This beam closes the rear end of a rover's top frame, between two side rails of 20 mm slotted profile whose inner faces are 500 mm apart; each side rail has a clearance hole for one M5 screw on the beam's centreline. Measured from the middle of the beam, a lengthwise deck support butts against its front face at -121 mm and takes an M5 screw from behind, a 1 mm rear panel is screwed on at ±190 mm, a light bracket at -221 and -243 mm, and a deck thumb screw comes down at 0. A slap on the stop button puts about 100 N down at the support, outdoors in dust, and we need two a year.

The beam needs threads in its rear and top faces, at places that may move when a bracket changes. Slotted 20 x 20 profile in 6063-T6 gives a slot along every face, so the panel, bracket and thumb screw go into slot nuts and only one cross hole has to be drilled.

I saw it to 500 mm and tap the core bore M5, 16 deep, at both ends, for the screws through the side rails. A 5.5 mm hole at -121 lets the support's screw pass from back to front.

Strength isn't critical. With 100 N at 129 mm from one end, the moment is 100 × 129 × 371 / 500 = 9,600 N mm. The section has about 7,500 mm⁴, so that is 13 MPa and 0.3 mm of sag. A solid bar would be heavier and would need every thread drilled and tapped.

CAD program (FreeCAD, mm):

```python
"""Rear cross rail."""

import FreeCAD as App
import Part
from FreeCAD import Vector

BODY_W = 540
CLEAR = {2.2: 2.4, 3: 3.4, 4: 4.5, 5: 5.5, 6: 6.6}  # ISO 273 medium
PROFILE = 20  # 20 x 20 aluminium profile with 6 mm slots
SLOT = [(3.1, 10), (3.1, 8.2), (5.5, 8.2), (5.5, 6.6), (2.9, 4)]
PROFILE_BORE, END_THREAD = 4.2, 16
X_AXIS = Vector(1, 0, 0)
Y_AXIS = Vector(0, 1, 0)

CROSS_L = BODY_W - 2 * PROFILE
BEARER_Y = -121


def profile_bar(length):
    """A length of profile along x, centred on the origin."""
    bar = Part.makeBox(length, PROFILE, PROFILE, Vector(-length / 2, -PROFILE / 2, -PROFILE / 2))
    bar = bar.makeFillet(1, [e for e in bar.Edges if abs(e.Length - length) < 1e-6])
    bore = Part.makeCylinder(PROFILE_BORE / 2, length, Vector(-length / 2, 0, 0), X_AXIS)

    corners = SLOT + [(-y, z) for y, z in reversed(SLOT)]
    points = [Vector(-length / 2, y, z) for y, z in corners]
    slot = Part.Face(Part.makePolygon(points + points[:1])).extrude(Vector(length, 0, 0))
    slots = [slot.rotated(Vector(0, 0, 0), X_AXIS, angle) for angle in (0, 90, 180, 270)]
    return bar.cut([bore] + slots)


length = CROSS_L
across = [BEARER_Y]
hole = CLEAR[5]

part = profile_bar(length)
for x in across:
    part = part.cut(Part.makeCylinder(hole / 2, 2 * PROFILE, Vector(x, -PROFILE, 0), Y_AXIS))
for end in (-1, 1):
    part = part.cut(Part.makeCylinder(5 / 2, END_THREAD, Vector(end * length / 2, 0, 0), X_AXIS * -end))

result = part.removeSplitter()
Part.show(result)
```
